One leg of a laser machine's table also serves as the mast for two swinging arms, a lower one with a keyboard and an upper one with a screen. From the leg's lower end, where an M8 levelling foot goes in, the arms' pivots are centred at 789 and 1,279 mm, and each is held by brackets that bear on the front face up to 103 mm above and below its centre, with M6 screws that should allow the height to be set. Rails 45 mm square with M8 threads in their ends meet the left face at 80 and 822.5 mm and the back face at 60 mm. The lower arm brings a bending moment of about 210 N m when someone leans on the keyboard; yearly need, five.

Leg and mast in one piece avoid a joint at table height, just where the lower arm bends the post hardest. I use 45 mm slotted profile in 6063-T6. Its section has about 17 cm⁴, so 210 N m gives 210,000 × 22.5/170,000 = 28 MPa, far below yield.

The front slot takes sliding nuts for the brackets, so the arms can be set in height without drilled holes. The upper bracket ends at 1,279 + 103 = 1,382 mm, and I saw the post to 1,385 mm.

Only the lower end is tapped, M8 for the foot. Three 9 mm cross holes take the rails' screws: two from the right at 80 and 822.5 mm, one from the front at 60 mm. The slot lips are opened to 14 mm there, so the heads sink to the slot's floor and leave the faces clear.

CAD program (CadQuery, mm):

```python
"""Console post."""

import cadquery as cq

CLEAR = {3: 3.4, 4: 4.5, 5: 5.5, 6: 6.6, 8: 9, 12: 13.5}
COUNTERBORE = {3: 6, 4: 8, 5: 10, 6: 11, 8: 14}
P, P_RADIUS, SLOT_W, SLOT_LIP, SLOT_DEEP, SLOT_ROOM, SLOT_WALL, CORE_D, VOID = 45, 3, 8.2, 4.5, 12.2, 24, 8, 6.8, 6.5
HALF = P / 2
VOID_AT = HALF - 2 - VOID / 2
SLOT_FLOOR = HALF - SLOT_DEEP
END_THREAD = 22
TABLE_Z = 880
LEG_Z = 35
POST_Z = 1420
RAIL_Z = TABLE_Z - HALF
LOW_RAIL_Z, SIDE_RAIL_Z = 115, 95


def profile(length):
    """A length of profile along z."""
    heel = SLOT_ROOM / 2 - (SLOT_DEEP - SLOT_WALL)
    side = [(HALF, SLOT_W / 2), (HALF - SLOT_LIP, SLOT_W / 2), (HALF - SLOT_LIP, SLOT_ROOM / 2), (HALF - SLOT_WALL, SLOT_ROOM / 2), (SLOT_FLOOR, heel)]
    slot = cq.Workplane("XY").polyline(side + [(x, -y) for x, y in side[::-1]]).close().extrude(length)
    body = cq.Workplane("XY").rect(P, P).extrude(length).edges("|Z").fillet(P_RADIUS)
    for i in range(4):
        body = body.cut(slot.rotate((0, 0, 0), (0, 0, 1), 90 * i))
    voids = cq.Workplane("XY").rarray(2 * VOID_AT, 2 * VOID_AT, 2, 2).rect(VOID, VOID).extrude(length)
    core = cq.Workplane("XY").circle(CORE_D / 2).extrude(length)
    return body.cut(voids).cut(core)


def bolt_holes(body, face, places):
    """Cross holes in a profile for M8 bolts, whose heads sink to the floor of the slot in the face."""
    return (
        body.copyWorkplane(face)
        .pushPoints([(0, z) for z in places])
        .cboreHole(CLEAR[8], COUNTERBORE[8], SLOT_LIP, P - SLOT_WALL)
    )


right = cq.Workplane("YZ", origin=(HALF, 0, 0))
front = cq.Workplane("XZ", origin=(0, -HALF, 0))

bar = profile(POST_Z - LEG_Z).cut(cq.Workplane("XY").circle(8 / 2).extrude(END_THREAD))
bar = bolt_holes(bar, right, [LOW_RAIL_Z - LEG_Z, RAIL_Z - LEG_Z])
bar = bolt_holes(bar, front, [SIDE_RAIL_Z - LEG_Z])

result = bar
```
